The upright head of a laboratory sampler has a sheet cover with an opening in front, through which the technician watches a syringe's plunger at work. The opening has to be closed against fingers and dust, and stay clear to look through.

- Opening: 30 wide, 180 high, corners of 4 mm radius, in painted aluminium 1 mm thick.
- Datum: the cover's flat inner face and the opening's centre line. The inner face is 72 mm wide and runs on 20 mm below the opening and much further above it.
- A flat cable moves up and down behind the cover, from 18.5 to 31.5 mm to one side of the centre line. Its front is 2.85 mm behind the inner face.
- Nothing may stand out in front of the cover.
- Load: a finger's push of 20 N.
- Air inside: up to 60 °C.
- 25 a year.

The cable decides the thickness. It passes 2.85 mm behind the cover, so a 3 mm pane reaching past 18.5 mm would rub on it. I take 2 mm clear acrylic, which leaves 0.85 mm.

The pane goes behind the opening and laps it by 6 mm all round, which makes it 42 x 192 mm. That rim is wide enough to glue, so there are no screw heads in front and no holes from which acrylic could crack. The corners have a 4 mm radius.

A 20 N push in the middle, taken as a strip 30 mm wide over the 30 mm opening, gives 150 N·mm on a section modulus of 20 mm³: 7.5 MPa, far below what acrylic bears. It bends by about 0.2 mm.

A flat outline like this is cut by laser from sheet, which also leaves a clean edge.

The part in CadQuery (millimetres):

```python
"""Tower window. The opening's centre line is at x = 0 and the cover's inner face at y = 79, with the front toward +y; z is up from the cover's lower edge, 20 below the opening."""

import cadquery as cq

TOWER_D = 80
COVER_T = 1
WINDOW_HALF, WINDOW_Z, PANE_T, PANE_LAP = 15, (20, 200), 2, 6

pane = (
    cq.Workplane("XY")
    .box(
        2 * (WINDOW_HALF + PANE_LAP),
        PANE_T,
        WINDOW_Z[1] - WINDOW_Z[0] + 2 * PANE_LAP,
        centered=(True, False, False),
    )
    .edges("|Y")
    .fillet(4)
    .translate((0, TOWER_D - COVER_T - PANE_T, WINDOW_Z[0] - PANE_LAP))
)

result = pane
```
